A lopper's telescopic handle is held at length by a pin that drops through both tubes. A rocking button lifts it.

Heights are in mm from the tubes' common axis, along the pin.

- Inner tube: aluminium, wall from 7.0 to 8.5, with a row of 6.4 mm holes.
- Outer tube: aluminium, wall from 10.2 to 11.5, hole 6.2 mm.
- Plastic guide above it: hole 6.3 mm, up to 13.2.
- Button: a T-slot with its ledge at 15.2, neck 6.9 wide, head space 9.7 wide and 2.8 high. It tilts by 8° and lifts the pin about 3.3.
- Pulling the handle loads the pin with 500 N between the two tubes.
- It must drop in by itself, wet or gritty.
- 100,000 a year.

The shank is 6 mm in diameter, which gives free running in all three holes. It is 9 mm long, so its tip hangs at 6.2 mm. That is 0.8 mm past the inner wall, enough for the full wall to bear above the 0.4 mm chamfer that leads it in. With the lopper turned over, the pin slides back 0.8 mm, until its 2 mm head meets the roof of the 2.8 mm slot. The tip is then level with the wall's inner face, and only 1.1 mm of the wall bears. Lifted, the tip stands 1 mm clear of the tube.

At 500 N, shear is only 500/28.3 = 18 MPa, and bending over the 3.1 mm between the walls' centres is 73 MPa. The aluminium is the weaker side, at 500/(6 x 1.3) = 64 MPa in bearing on the outer tube, and 500/(6 x 1.1) = 76 MPa on the inner one with the lopper turned over. Both are well under the 240 MPa or so at which 6061-T6 yields.

The 8.5 mm head hangs on the slot's ledge. It has a 1.3 mm rim and a 0.7 mm crown, so the tilting slot presses on a dome, not on a corner.

A plain headed shape like this is cold headed in one blow, in 23MnB4. Hardening to 36 HRC keeps the hole edges from marking it, and zinc plating keeps off rust.

The part in FreeCAD (millimetres):

```python
"""Lock pin, upright, with z = 0 at the underside of its head, 15.2 mm above the tubes' axis.

LOCK_TIP and RAIL_Z are heights from that axis.
"""

import FreeCAD as App
import Part
from FreeCAD import Vector

LOCK_D = 6
LOCK_TIP = 6.2
LOCK_HEAD = 8.5
RAIL_Z = 15.2
LOCK_RIM = 1.3
LOCK_CROWN = 0.7


def dome(across, height):
    """A ball whose cap, of the given width and height, stands on z = 0."""
    radius = (across ** 2 / 4 + height ** 2) / (2 * height)
    return Part.makeSphere(radius, Vector(0, 0, height - radius))


shank = Part.makeCylinder(LOCK_D / 2, RAIL_Z - LOCK_TIP, Vector(0, 0, LOCK_TIP - RAIL_Z))
tip = min(shank.Faces, key=lambda face: face.CenterOfMass.z)
shank = shank.makeChamfer(0.4, tip.Edges)

# The head's top is rounded down to the rim
head = Part.makeCylinder(LOCK_HEAD / 2, LOCK_RIM + 2 * LOCK_CROWN)
head = head.common(dome(LOCK_HEAD, LOCK_CROWN).translated(Vector(0, 0, LOCK_RIM)))

result = shank.fuse(head).removeSplitter()
Part.show(result)
```
